A planting arm must turn once for each turn of its drive, but not evenly: within the turn it has to lead and lag by 14 degrees. This is the gear on the arm's shaft.

- The next shaft is 48 mm away. Its gear will copy the teeth and shape chosen here.
- The arm's shaft is 22 mm, pressed in, with a 3 x 3 mm key sunk 1.5 mm into it. The key stands 10 degrees from the gear's longest radius.
- The gear runs between two faces 12.4 mm apart, in a housing of 31 mm radius round the shaft.
- If the arm strikes a stone, 65 N m reaches the gear before a clutch slips.
- Grease, sealed from mud.
- 4,800 a year.

True elliptical gears would need special cutting. A round gear bored off centre can be hobbed like any other, and two of them lead or lag by 2 x atan(2e / 48). For 14 degrees, e is 3 mm.

Module 2.5 with 19 teeth has a pitch diameter of 47.5 mm. The gears' own centres move between 47.6 and 48.0 mm apart as they turn, so the teeth never bind. The price is some backlash, which the mating gear has to take up. The longest radius is 23.75 + 2.5 + 3 = 29.25 mm, inside the 31.

Width is 12 mm. On the short side, a stone gives 65 / 0.02075 = 3.1 kN at the tooth, and 3,100 / (12 x 2.5 x 0.31) = 333 MPa at its root. That asks for 16MnCr5, case hardened, with the bore ground afterwards. The keyway lies near the long side, where the rim is thick. On the short side 6.6 mm remain under the teeth.

The model, in build123d:

```python
"""Rotor gear."""

import math
from functools import cache
from build123d import *

def polar(r, angle, centre=(0, 0)):
    return (centre[0] + r * math.cos(math.radians(angle)), centre[1] + r * math.sin(math.radians(angle)))


def both(size, middle=0):
    return (middle + size, middle - size)


SIDES = (1, -1)  # the two flanks of a tooth, anticlockwise one first
CASE_TILT = 5
ROTOR_MODULE, ROTOR_TEETH, ROTOR_BACKLASH, ROTOR_GEAR_W, ROTOR_GEAR_BORE = 2.5, 19, 0.12, 12, 22
ECCENTRIC = 3
SUN_ANGLE = 185
KEY_DEPTH = 1.5
KEY_ANGLE = 180 - CASE_TILT - SUN_ANGLE
CUT = Mode.SUBTRACT


def rounded_path(points, radii, closed=False):
    """Straights through the points, with an arc of the given radius at each corner."""
    points, corners = [Vector(*p) for p in points], []
    for k, (p, r) in enumerate(zip(points, radii)):
        if not r or not closed and k in (0, len(points) - 1):
            corners.append((p,))
            continue
        back, ahead = (points[k - 1] - p).normalized(), (points[(k + 1) % len(points)] - p).normalized()
        half = math.radians(back.get_angle(ahead)) / 2
        corners.append((p + back * (r / math.tan(half)), p + (back + ahead).normalized() * (r / math.sin(half) - r), p + ahead * (r / math.tan(half))))
    edges = []
    for k, corner in enumerate(corners):
        following = corners[(k + 1) % len(corners)][0]
        if len(corner) == 3:
            edges.append(Edge.make_three_point_arc(*corner))
        if (closed or k < len(corners) - 1) and (following - corner[-1]).length > 1e-4:
            edges.append(Edge.make_line(corner[-1], following))
    return Wire(edges)


def outline(*corners):
    """A face through corners (x, y) or (x, y, radius)."""
    if sum(a[0] * b[1] - a[1] * b[0] for a, b in zip(corners, corners[1:] + corners[:1])) < 0:
        corners = corners[::-1]
    return Face(rounded_path([c[:2] for c in corners], [c[2] if len(c) > 2 else 0 for c in corners], closed=True))


def prism(faces, z0, z1, mode=Mode.ADD, on=Plane.XY, draft=0, edge=0):
    """Extrudes one face or several from z0 to z1 of a plane; draft and a rounded edge are toward z1."""
    solids = []
    for face in faces if isinstance(faces, list) else [faces]:
        solid = Solid.extrude_taper(face, (0, 0, abs(z1 - z0)), draft) if draft else Solid.extrude(face, (0, 0, abs(z1 - z0)))
        if edge:
            solid = solid.fillet(edge, solid.faces().sort_by(Axis.Z)[-1].outer_wire().edges())
        solids.append((solid if z1 > z0 else solid.mirror(Plane.XY)).moved(Location(on) * Pos(0, 0, z0)))
    add(solids, mode=mode)


@cache
def gear_face(module, teeth, backlash):
    """Involute teeth of 20 degrees, the first on +x."""
    pitch = module * teeth / 2
    base, tip, root = pitch * math.cos(math.radians(20)), pitch + module, pitch - 1.25 * module

    def involute(r):
        angle = math.acos(min(base / r, 1))
        return math.tan(angle) - angle

    def half(r):
        return math.degrees((math.pi * module / 2 - backlash) / (2 * pitch) + involute(pitch) - involute(r))

    foot = max(base, root)
    radii, edges = [foot + (tip - foot) * (k / 4) ** 1.5 for k in range(5)], []
    for k in range(teeth):
        middle, step = 360 * k / teeth, 360 / teeth
        for s in SIDES:
            flank = [polar(r, middle + s * half(r)) for r in radii]
            edges += [Edge.make_three_point_arc(*flank[:3]), Edge.make_three_point_arc(*flank[2:])]
            if foot > root:
                edges.append(Edge.make_line(polar(root, middle + s * half(foot)), flank[0]))
        edges.append(Edge.make_three_point_arc(*(polar(tip, middle + s * half(tip)) for s in (-1, 0, 1))))
        edges.append(Edge.make_three_point_arc(*(polar(root, middle + a) for a in (half(foot), step / 2, step - half(foot)))))
    face = Face(Wire.combine(edges, 1e-5)[0])
    return face if face.normal_at().Z > 0 else -face


def rotor_keyway(bore):  # 1.7 deep, for a 3 x 3 key that stands 1.5 out of the shaft; DIN 6885 would have 1.4
    top = bore / 2 - KEY_DEPTH + 3.2
    return [point(Rot(0, 0, KEY_ANGLE), x, y)[:2] for x, y in ((9, -1.5), (top, -1.5), (top, 1.5), (9, 1.5))]


def point(place, *at):
    return [round(v, 4) for v in (place * Pos(*at)).position]


bore = ROTOR_GEAR_BORE

with BuildPart() as gear:
    prism(Pos(ECCENTRIC, 0) * gear_face(ROTOR_MODULE, ROTOR_TEETH, ROTOR_BACKLASH), *both(-ROTOR_GEAR_W / 2))
    Hole(bore / 2)
    prism(outline(*rotor_keyway(bore)), *both(-ROTOR_GEAR_W), CUT)

result = gear.part
```
